- Purpose: backs up a robot's 4 mm steel deck where a heavy arm is bolted on. All positions are from the arm's vertical axis.
- Arm foot, on top of the deck: a ring from 136 to 190 mm diameter. Six M8 x 25 bolts on a 168 mm circle, the first 30° from the rearward direction, reach 10 mm below the deck. Two 8 mm pins sit on the same circle at 60° and 240°.
- Through the middle hang the first joint's drive, 110 mm in diameter, and beside it, to the rear, an 8 mm cable.
- Room under the deck: a camera drive 103 mm ahead, a bulkhead 144 mm behind, the hull's sides at 146 mm, with screw ends that stand in to 143.7 mm.
- Loads: 333 N m of tipping moment, which is the shoulder drive's peak, and 333 N m of peak torque about the axis.
- Inside a closed hull.
- Yearly need: 40.

A 4 mm deck holds only about three turns of an M8 thread and would flex under the arm. The tipping moment pulls on the worst bolt with 4 x 333 / (6 x 0.168) = 1.3 kN, and the torque puts 333 / 0.168 = 2 kN on each pin.

I weld a 12 mm S235 plate under the deck. The bolts reach 10 mm into it, so their threads lie fully in the plate, and the pins are pressed in beside them.

The plate runs almost to its neighbours, to spread the load: 100 mm ahead, 142 mm behind and 142 mm to each side.

The opening is 136 mm, like the foot's own, which leaves the drive 13 mm all round. An 18 mm wide notch at the rear lets the cable pass. Between opening and bolt holes 12 mm of steel remain. The outline is laser-cut; the holes are then tapped and reamed.

The part in FreeCAD (millimetres):

```python
"""Arm plate."""

import math

import FreeCAD as App
import Part
from FreeCAD import Vector

HULL_Y = 150
SIDE = 4
INSIDE_Y = HULL_Y - SIDE
BULKHEADS, ARM_PLATE_FRONT, ARM_PLATE, ARM_OPENING = (-72, 95), -316, 12, 136
HARNESS_NOTCH = 18
ARM_X = -216
FOOT_BOLTS = 168


def bolt_circle(d, count, z=0, start=0):
    """Places on a circle."""
    angles = [math.radians(start + k * 360 / count) for k in range(count)]
    return [Vector(d / 2 * math.cos(a), d / 2 * math.sin(a), z) for a in angles]


def drilled(shape, spots, d, depth):
    holes = [Part.makeCylinder(d / 2, depth, p - Vector(0, 0, depth)) for p in spots]
    return shape.cut(holes)


def arm_opening(z):
    """Takes the first joint's drive, with a notch beside it for the harness"""
    r, n = ARM_OPENING / 2, HARNESS_NOTCH / 2
    x = math.sqrt(r**2 - n**2)  # where the notch meets the round opening
    end = r + 2
    a, b = Vector(x, n, z), Vector(x, -n, z)
    c, d = Vector(end, -n, z), Vector(end, n, z)
    edges = [
        Part.Arc(a, Vector(-r, 0, z), b).toShape(),
        Part.LineSegment(b, c).toShape(),
        Part.Arc(c, Vector(end + n, 0, z), d).toShape(),
        Part.LineSegment(d, a).toShape(),
    ]
    return Part.Face(Part.Wire(edges))


def foot_pins(z):
    return bolt_circle(FOOT_BOLTS, 2, z, 60)


x0, x1 = ARM_PLATE_FRONT - ARM_X, BULKHEADS[0] - ARM_X - 2
width = 2 * INSIDE_Y - 8
plate = Part.makeBox(x1 - x0, width, ARM_PLATE, Vector(x0, -width / 2, -ARM_PLATE))
plate = plate.cut(arm_opening(-ARM_PLATE).extrude(Vector(0, 0, ARM_PLATE)))
plate = drilled(plate, bolt_circle(FOOT_BOLTS, 6, 0, 30), 8, ARM_PLATE)
plate = drilled(plate, foot_pins(0), 8, ARM_PLATE)

result = plate
Part.show(result)
```
